We need one outer side plate for the handle of a small folding knife, 20,000 a year. It carries the blade's pivot and the backspring's pins, and shows a pearl-grey acrylic panel, 0.65 mm thick on 0.05 mm of glue, in a yellow metal frame.

Datum is the pivot; x runs to the butt, y to the back. Pin shanks: 2.4 mm at (0, 0), left visible; 2 mm at (25.5, 2) and (36.5, -2.8), hidden under the panel. A 3.1 mm cord hole goes through at (32.9, -1.1).

The spring's back, to be matched, passes (-2.2, 5.4), (28, 4.1), (36, 1.6) and (38.7, -5). The shut blade's edge runs from (7.5, 2.2) through (22.8, -0.8) to its point at (34.3, -5.9) and must be covered. Its 5.2 mm finger hole at (9.3, -5.9) must stay exposed.

The plate may be 2 mm thick. It takes 290 N at the pivot and 280 N across the two hidden pins. It lives in sweaty pockets.

Brass C260 gives the yellow frame and blanks cleanly. It cannot rust, but sweat will tarnish it, and the yellow then needs a rub with polish. I blank it slightly full from strip, then mill everything in one holding, so the pocket and holes agree.

At 1.5 mm thick, a 0.7 mm pocket takes panel and glue flush and leaves a 0.8 mm floor. The two hidden pins get 2.8 mm countersinks, which leave 0.4 mm of straight bore: 280 / (2 × 2 × 0.4) = 175 MPa if they share evenly, so this needs a proof push. The pocket follows the outline at 0.85 mm and stops in a round nose at x = 3.1, which leaves solid metal round the pivot. There a 3.3 mm countersink leaves 1.05 mm: 290 / (2.4 × 1.05) = 115 MPa.

Two finger hollows shape the underside. The front one clears the blade's hole by about 0.35 mm; the rear one still covers the point by 1.3 mm. A 0.65 mm chamfer softens the outer edge, and the pocket's corners are rounded 1 and 2 mm to suit a cutter.

CAD program (OpenSCAD, mm):

```openscad
// Front scale.

$fn = 96;

FRONT_TOP = [-2.2, 5.4];
FRONT = [-3.8, 1];
FRONT_LOW = [-2.1, -3.6];
SHOULDER = [28, 4.1];
SHOULDER_SLOPE = -9.5;
HIP = [36, 1.6];
BUTT = [38.7, -5];
BUTT_LOW = [36, -8];
FRONT_HOLLOW = [5.5, -2.6];
CUSP = [16.7, -5.1];
REAR_HOLLOW = [25, -4.9];
CORNER_R = 0.75;
CHAMFER = 0.65;
SCALE_T = 1.5;
LANYARD_AT = [32.9, -1.1];
LANYARD_D = 3.1;
RIM = 0.85;
NOSE_AT = [7.6, 1.4];
NOSE_R = 4.5;
INLAY_CORNER_R = 2;
INLAY_TAIL_R = 1;
INLAY_T = 0.65;
GLUE_BED = 0.05;
PIVOT_HEAD_D = 3.3;
PIVOT_D = 2.4;
PIN_D = 2;
PIN_SINK_D = 2.8;
// under the inlays
MIDDLE_PIN_AT = [25.5, 2];
REAR_PIN_AT = [36.5, -2.8];
POCKET_DEPTH = INLAY_T + GLUE_BED;
FLOOR_T = SCALE_T - POCKET_DEPTH;

SIDE_STEPS = 64;
CORNER_STEPS = 24;
EPS = 0.01;

function unit(v) = v / norm(v);
function left_of(v) = [-v.y, v.x];

// Arcs are given as [centre, radius].
function tangent_arc(start, tangent, end) =
    let (
        chord = end - start,
        normal = left_of(tangent),
        radius = (chord * chord) / (2 * (chord * normal))
    )
    [start + normal * radius, abs(radius)];

function end_tangent(start, tangent, end) =
    let (way = unit(end - start))
    way * (2 * (tangent * way)) - tangent;

function three_point_arc(a, b, c) =
    let (
        u = b - a,
        v = c - a,
        uu = u * u,
        vv = v * v,
        to_centre = [v.y * uu - u.y * vv, u.x * vv - v.x * uu] / (2 * cross(u, v))
    )
    [a + to_centre, norm(to_centre)];

// The arched back and the butt, shared by scales and spring.
function draw_back(front) =
    let (
        way = [cos(SHOULDER_SLOPE), sin(SHOULDER_SLOPE)],
        hip_way = end_tangent(SHOULDER, way, HIP),
        butt_way = end_tangent(HIP, hip_way, BUTT)
    )
    [
        tangent_arc(SHOULDER, -way, front),
        tangent_arc(SHOULDER, way, HIP),
        tangent_arc(HIP, hip_way, BUTT),
        tangent_arc(BUTT, butt_way, BUTT_LOW)
    ];

function hollow(arc) = [arc[0], -arc[1]];

// Centre and radius of each side, clockwise from the back; hollow sides have a negative radius.
function handle_sides() = concat(
    draw_back(FRONT_TOP),
    [
        hollow(three_point_arc(BUTT_LOW, REAR_HOLLOW, CUSP)),
        hollow(three_point_arc(CUSP, FRONT_HOLLOW, FRONT_LOW)),
        three_point_arc(FRONT_LOW, FRONT, FRONT_TOP)
    ]
);

function inset(side, amount) = [side[0], side[1] - amount];

// The point where two sides cross, nearest to the given one.
function meet(side, other, near) =
    let (
        between = other[0] - side[0],
        distance = norm(between),
        way = between / distance,
        along = (pow(distance, 2) + pow(side[1], 2) - pow(other[1], 2)) / (2 * distance),
        across = sqrt(max(pow(side[1], 2) - pow(along, 2), 0)),
        foot = side[0] + way * along,
        step = left_of(way) * across
    )
    norm(foot + step - near) < norm(foot - step - near) ? foot + step : foot - step;

function onto(side, point) = side[0] + unit(point - side[0]) * abs(side[1]);

// Points of the shorter arc from start to end, without the end itself.
function arc_points(centre, start, end, steps) =
    let (
        a = start - centre,
        b = end - centre,
        from = atan2(a.y, a.x),
        turn = atan2(cross(a, b), a * b)
    )
    [
        for (k = [0 : steps - 1])
            let (angle = from + turn * k / steps)
            centre + norm(a) * [cos(angle), sin(angle)]
    ];

// Joins the sides by arcs; each corner [point, radius] lies at the start of its side.
function draw_outline(sides, corners) =
    let (
        count = len(sides),
        joints = [
            for (i = [0 : count - 1])
                let (
                    before = sides[(i + count - 1) % count],
                    after = sides[i],
                    radius = corners[i][1],
                    centre = meet(inset(before, radius), inset(after, radius), corners[i][0])
                )
                [onto(before, centre), onto(after, centre), centre, radius]
        ]
    )
    [
        for (i = [0 : count - 1])
            let (
                start = joints[i][1],
                next = joints[(i + 1) % count],
                side_points = arc_points(sides[i][0], start, next[0], SIDE_STEPS),
                corner_points = next[3] > 0
                    ? arc_points(next[2], next[0], next[1], CORNER_STEPS)
                    : []
            )
            for (point = concat(side_points, corner_points)) point
    ];

function handle_outline(amount = 0) =
    let (corner_r = CORNER_R - amount)
    draw_outline(
        [for (side = handle_sides()) inset(side, amount)],
        [
            [FRONT_TOP, corner_r],
            [SHOULDER, 0],
            [HIP, 0],
            [BUTT, 0],
            [BUTT_LOW, corner_r],
            [CUSP, corner_r],
            [FRONT_LOW, corner_r]
        ]
    );

// Follows the handle at an even rim, and leaves a solid bolster round the pivot.
function pocket_outline() =
    let (
        sides = handle_sides(),
        rims = [for (i = [0 : len(sides) - 2]) inset(sides[i], RIM)],
        nose = [NOSE_AT, NOSE_R]
    )
    draw_outline(
        concat(rims, [nose]),
        [
            [NOSE_AT + [-NOSE_R, NOSE_R], INLAY_CORNER_R],
            [SHOULDER, 0],
            [HIP, 0],
            [BUTT, 0],
            [BUTT_LOW, INLAY_TAIL_R],
            [CUSP, INLAY_CORNER_R],
            [NOSE_AT + [-NOSE_R, -NOSE_R], INLAY_CORNER_R]
        ]
    );

// The handle's outline as a plate, chamfered along its top edge.
module blank() {
    outline = handle_outline();
    top_outline = handle_outline(CHAMFER);
    n = len(outline);

    polyhedron(
        points = concat(
            [for (p = outline) [p.x, p.y, 0]],
            [for (p = outline) [p.x, p.y, SCALE_T - CHAMFER]],
            [for (p = top_outline) [p.x, p.y, SCALE_T]]
        ),
        faces = concat(
            [[for (i = [n - 1 : -1 : 0]) i]],
            [
                for (ring = [0, n], i = [0 : n - 1])
                    let (j = (i + 1) % n)
                    [ring + i, ring + j, ring + n + j, ring + n + i]
            ],
            [[for (i = [0 : n - 1]) 2 * n + i]]
        ),
        convexity = 6
    );
}

module pocket() {
    translate([0, 0, FLOOR_T])
        linear_extrude(POCKET_DEPTH + EPS, convexity = 6)
            polygon(pocket_outline());
}

module hole(at, d) {
    translate([at.x, at.y, -EPS])
        cylinder(h = SCALE_T + 2 * EPS, d = d);
}

// A through hole with a 90 degree countersink that opens at height z.
module csk_hole(at, z, d, sink_d) {
    hole(at, d);
    translate([at.x, at.y, z - sink_d / 2])
        cylinder(h = sink_d / 2 + EPS, r1 = 0, r2 = sink_d / 2 + EPS);
}

module plate() {
    difference() {
        blank();
        pocket();
        csk_hole([0, 0], SCALE_T, PIVOT_D, PIVOT_HEAD_D);
        for (at = [MIDDLE_PIN_AT, REAR_PIN_AT])
            csk_hole(at, FLOOR_T, PIN_D, PIN_SINK_D);
        hole(LANYARD_AT, LANYARD_D);
    }
}

plate();
```
